Two equal rods carry a block with the charging pins out in front of a mower's frame. The block's rear face lies 233.5 mm ahead of the frame's 5 mm bulkhead, and the block is 25 mm deep. Both have 6.6 mm holes, 64 mm apart, and can be reached from their far sides. Just ahead of the bulkhead each rod passes an 18 mm hole in the plastic hull, where foam seals round it.

Block and pins weigh about 0.4 kg; allow five times that for bumps. In the dock the pins must stay within 3 mm of their place. The rods are outdoors under the nose, in spray and cut grass. Production takes 400 a year.

Stiffness matters here more than strength. Five times 0.4 kg is 20 N, or 10 N a rod, acting 246 mm from the bulkhead at the middle of the block.

A 16 mm aluminium rod then bends by 10 x 246³ / (3 x 69,000 x 3,217) = 0.2 mm, and its stress is only 6 MPa. A 10 mm rod would move 1.5 mm, half of what the dock allows, and an M6 thread would leave it 2 mm of wall. 16 mm still passes the 18 mm hole and gives the foam a smooth round surface.

The rod is bar cut and faced to 233.5 mm, so its length alone sets the block's distance. Both ends are alike, tapped M6 with 16 mm of thread and chamfered, so it cannot be fitted the wrong way round. 6061-T6 is anodised against spray.

The model, in build123d:

```python
"""Nose rod, drawn upright: the bulkhead's front face is at z = 0, and the block's rear face at z = ROD_L.
BULKHEAD_X and PIN_AT are places on the mower, whose nose points toward -x."""

import math
from build123d import *

PITCH = {3: 0.5, 4: 0.7, 5: 0.8, 6: 1, 8: 1.25, 10: 1.5, 12: 1.75}


def outline(*corners):
    """A closed outline from corners (r, z) or (r, z, chamfer)."""
    points = []
    for before, corner, after in zip(corners[-1:] + corners[:-1], corners, corners[1:] + corners[:1]):
        if len(corner) == 2:
            points.append(corner)
        else:
            for other in (before, after):
                f = corner[2] / math.dist(corner[:2], other[:2])
                points.append(tuple(round(c + (o - c) * f, 3) for c, o in zip(corner[:2], other[:2])))
    return points


def rounded(*corners):
    """A face from corners (x, y) or (x, y, radius)."""
    runs = []
    for before, corner, after in zip(corners[-1:] + corners[:-1], corners, corners[1:] + corners[:1]):
        p, r = Vector(*corner[:2]), corner[2] if len(corner) > 2 else 0
        a, b = ((Vector(*other[:2]) - p).normalized() for other in (before, after))
        half = math.acos(a.dot(b)) / 2
        runs.append([p + a * (r / math.tan(half)), p + (a + b).normalized() * (r / math.sin(half) - r), p + b * (r / math.tan(half))] if r else [p])
    edges = [Edge.make_three_point_arc(*run) for run in runs if len(run) == 3]
    edges += [Edge.make_line(a[-1], b[0]) for a, b in zip(runs, runs[1:] + runs[:1]) if (a[-1] - b[0]).length > 1e-6]
    face = Face(Wire.combine(edges)[0])
    return face if face.normal_at().Z > 0 else -face


def tapped_end(d, depth, z, way):
    """A blind tapped hole with its drilled run-out, as corners (r, z) of a turned outline, from the mouth at z inward along way."""
    core = round((d - PITCH[d]) * 10 + 0.01) / 20
    return [(d / 2, z), (d / 2, z + way * depth), (core, z + way * depth), (core, z + way * (depth + 3 * PITCH[d])), (0, round(z + way * (depth + 3 * PITCH[d] + 0.6 * core), 3))]


BULKHEAD_X = -818
PIN_AT = (-1064, 64)
HOLDER = 25
HOLDER_X = PIN_AT[0] + HOLDER / 2
ROD_L = BULKHEAD_X - HOLDER_X
NOSE_ROD_OUTLINE = outline((8, 0, 0.5), (8, ROD_L, 0.5), *tapped_end(6, 16, ROD_L, -1), *reversed(tapped_end(6, 16, 0, 1)))
corners = NOSE_ROD_OUTLINE

with BuildPart() as part:
    with BuildSketch(Plane.XZ):
        add(rounded(*corners))
    revolve(axis=Axis.Z)

result = part.part
```
